Keep a pair of small thrust bearings in their seat at the top of a ball screw.

Datum: the screw's axis, at the face of the lower bearing.

- The bearing's outer ring is 19 mm outside and 13.5 mm inside; the inner ring, 13.4 mm across, turns with the screw. The pair stands 0.1 mm out of its seat.
- M3 threads are at y = ±15 mm in the surrounding plate.
- A 14 mm pillar with a rubber ring of 19 mm outside stands at (16.2, -15.9).
- The motor's flat side comes within 11 mm of the axis, nearest at (-10.6, -2.8).
- The ball nut's flange comes up to 5.4 mm below the datum; the M3 screws' heads, 1.65 mm high, must fit in that space too.
- The nut's carrier comes up to 2.4 mm below the datum. A pocket in it takes the nut's flange and clears the screws' heads, but its edge follows the plate's outline closely.
- The screw can pull away from the seat with 325 N.
- Greased, indoors. One per machine, 24 machines a year.

Only 5.4 mm is free under the bearing, and the screw heads take 1.65 mm of that. A flat plate of 2 mm leaves 1.7 mm to the ball nut, and stays 0.4 mm above the carrier's top.

The bore is 16 mm. It covers 1.5 mm of the outer ring and stays 1.3 mm away from the turning inner ring. Because the bearings stand proud, the plate presses on them before it reaches the metal around them.

Each screw carries half of 325 N. With about 6 mm from screw to ring, and roughly 14.6 mm of plate width there, the stress is near 100 MPa. Across the bore only two strips of 2.5 mm are left, and the same moment of 975 N mm gives about 290 MPa there. Tightening the screws bends these strips too, as it draws the plate's ends up by the 0.1 mm that the bearings stand proud. A slope of 0.1 in 6 mm, taken up over the 9 mm from the ring's edge to the middle, gives about 370 MPa (200,000 MPa x 1 mm x 0.0167 / 9 mm). Annealed stainless 304 yields at about 210 MPa, so in that material the plate as drawn would bend. The carrier leaves no room for a thicker one. Before it is made, the material must change to half-hard stainless 301, 2 mm thick, which yields at about 760 MPa and carries even both together, 660 MPa. It needs no coating, which would otherwise add to a clamped face.

The outline is an oval: 21 mm across the middle, narrowing to 4 mm radius round each screw. So narrowed, it passes the pillar's rubber ring with 1.4 mm to spare. Its middle clears the motor by 0.5 mm at the least. Laser cutting makes outline and holes together, and tumbling removes the burr.

The part in CadQuery (millimetres):

```python
"""Bearing retainer. Its lower face is at z = 0; its upper face, at z = 2, bears on the lower bearing and is the brief's datum."""

import math
import cadquery as cq

BOTH = (-1, 1)
CLEAR = {3: 3.4, 4: 4.5, 5: 5.5, 6: 6.6, 8: 9, 12: 13}
RETAINER_T, RETAINER_D, RETAINER_BOLT, RETAINER_BORE, OVAL_END_R = 2, 21, 15, 16, 4


def oval(d, bolt):
    """A two-bolt flange, long along y."""
    slope = math.asin((d / 2 - OVAL_END_R) / bolt)
    (wx, wy), (ex, ey) = ((r * math.cos(slope), y + r * math.sin(slope)) for r, y in ((d / 2, 0), (OVAL_END_R, bolt)))
    return (
        cq.Workplane("XY")
        .moveTo(wx, -wy)
        .threePointArc((d / 2, 0), (wx, wy))
        .lineTo(ex, ey)
        .threePointArc((0, bolt + OVAL_END_R), (-ex, ey))
        .lineTo(-wx, wy)
        .threePointArc((-d / 2, 0), (-wx, -wy))
        .lineTo(-ex, -ey)
        .threePointArc((0, -bolt - OVAL_END_R), (ex, -ey))
        .close()
    )


result = (
    oval(RETAINER_D, RETAINER_BOLT)
    .extrude(RETAINER_T)
    .faces(">Z")
    .workplane(origin=(0, 0, RETAINER_T))
    .hole(RETAINER_BORE)
    .pushPoints([(0, s * RETAINER_BOLT) for s in BOTH])
    .hole(CLEAR[3])
)
```
